An operator loads work into a fixture on this moving table, and a screwdriver then presses on it from above. Measured from the table's centre, it stands on two bars 100 mm long, along y = ±68. Each bar has through holes at x = -40, 0 and 40, with M4 threads 21 mm down beneath it, and a 4 mm dowel at x = 14 that stands 5.5 mm proud.

The fixture on top covers 210 x 154 mm. It needs two 4 mm dowels at (±65, 0) and M4 threads at (±65, ±45), and lies flat on the whole surface. A fixed cover passes 4 mm below the table between the bars, and a neighbouring unit begins at y = 93. Allow for 135 N in the middle, in a dry workshop; 600 tables are needed a year.

With 135 N midway between bars 136 mm apart, a 6 mm plate bends about 0.06 mm if only the 100 mm over the bars counts. That is little enough, so the table is a flat 6061 plate, laser-cut to the fixture's 210 x 154 mm and anodised.

The six screws through the bars are countersunk, because the fixture lies on top of them. Nothing hangs below towards the cover.

Two round holes over the bars' dowels would bind if their distance was slightly off. So one is reamed 4.03 and places the table, and the other is a slot of 4.03 x 6 mm along the line between them, which only squares it. It forgives almost 1 mm either way. Both have a 0.4 mm lead-in from below. The fixture's dowels are pressed into 3.98 mm holes.

The part in build123d (millimetres):

```python
"""Table."""

from collections import namedtuple
from itertools import product as combinations
from build123d import *

CLEAR = {3: 3.4, 4: 4.5, 5: 5.5, 6: 6.6, 8: 9}
SUNK_HEAD = 2.24  # ISO 10642: head over thread
DOWEL_PRESS = 3.98
DOWEL_SLIP = 4.03
LEAD_IN = 0.4
SEAM_Y, REAR_Y = -278, 238
BASE_L = REAR_Y - SEAM_Y
BULK_T = 15
Guide = namedtuple("Guide", "width height pitch screw bore depth block_w block_l block_h block_gap holes tap_depth")
SIZE_15 = Guide(15, 15, 60, 4, 7.5, 5.3, 34, 61.4, 28, 4.3, (26, 26), 5)  # HGR15 rail, HGH15CA block
Linear = namedtuple("Linear", "start end motor guide rail_l rail_holes gauge block_pitch carriage_l cheek_y stroke")
CHEEK_SCREWS = (-40, 0, 40)
CHEEK_DOWEL = 14
Y_AXIS = Linear(BULK_T - BASE_L / 2, BASE_L / 2 - BULK_T, 210, SIZE_15, 470, 8, 31, 63, 126, 68, 330)
TABLE_L, TABLE_W, TABLE_T = 210, 154, 6
TABLE_SLOT_L = 6  # one dowel places the table, and the other only squares it, in a slot along the line between them
NEST_SCREWS, NEST_DOWELS = list(combinations((-65, 65), (-45, 45))), ((-65, 0), (65, 0))
UP = (0, 0, 1)
DOWN = (0, 0, -1)
BELOW = (Align.CENTER, Align.CENTER, Align.MAX)


def grid(xs, ys, zs):
    return list(combinations(*(v if isinstance(v, (tuple, list)) else (v,) for v in (xs, ys, zs))))


def level(points, z, shift=(0, 0)):
    return [(x + shift[0], y + shift[1], z) for x, y in points]


def pair(size):
    return (-size, size)


def facing(way, points):
    return [Location(Plane(tuple(p), z_dir=way)) for p in points]


def drill(way, points, d, depth):
    """Holes whose mouths lie at the points and look along way."""
    with Locations(*facing(way, points)):
        Cylinder(d / 2, depth, align=BELOW, mode=Mode.SUBTRACT)


def seat(way, points, d, depth):
    """Reamed or bored holes with a lead-in."""
    drill(way, points, d, depth)
    with Locations(*facing(way, points)):
        Cone(d / 2, d / 2 + LEAD_IN, LEAD_IN, align=BELOW, mode=Mode.SUBTRACT)


def countersink(way, points, m, through):
    drill(way, points, CLEAR[m], through)
    with Locations(*facing(way, points)):
        Cone(m / 2, SUNK_HEAD * m / 2, (SUNK_HEAD - 1) * m / 2, align=BELOW, mode=Mode.SUBTRACT)


def cheek_holes(axis, z):
    return grid(CHEEK_SCREWS, pair(axis.cheek_y), z)


def cheek_dowels(axis, z):
    return grid(CHEEK_DOWEL, pair(axis.cheek_y), z)


with BuildPart() as table:
    with BuildSketch():
        RectangleRounded(TABLE_L, TABLE_W, 3)
    extrude(amount=TABLE_T)
    countersink(UP, cheek_holes(Y_AXIS, TABLE_T), 4, TABLE_T)
    hole, slot = cheek_dowels(Y_AXIS, 0)
    seat(DOWN, [hole], DOWEL_SLIP, TABLE_T)
    with BuildSketch():
        with Locations(slot):
            SlotOverall(TABLE_SLOT_L, DOWEL_SLIP, rotation=90)
    extrude(amount=TABLE_T, mode=Mode.SUBTRACT)
    chamfer(table.edges(Select.LAST).group_by(Axis.Z)[0], LEAD_IN)
    seat(UP, level(NEST_DOWELS, TABLE_T), DOWEL_PRESS, TABLE_T)
    drill(UP, level(NEST_SCREWS, TABLE_T), 4, TABLE_T)

result = table.part
```
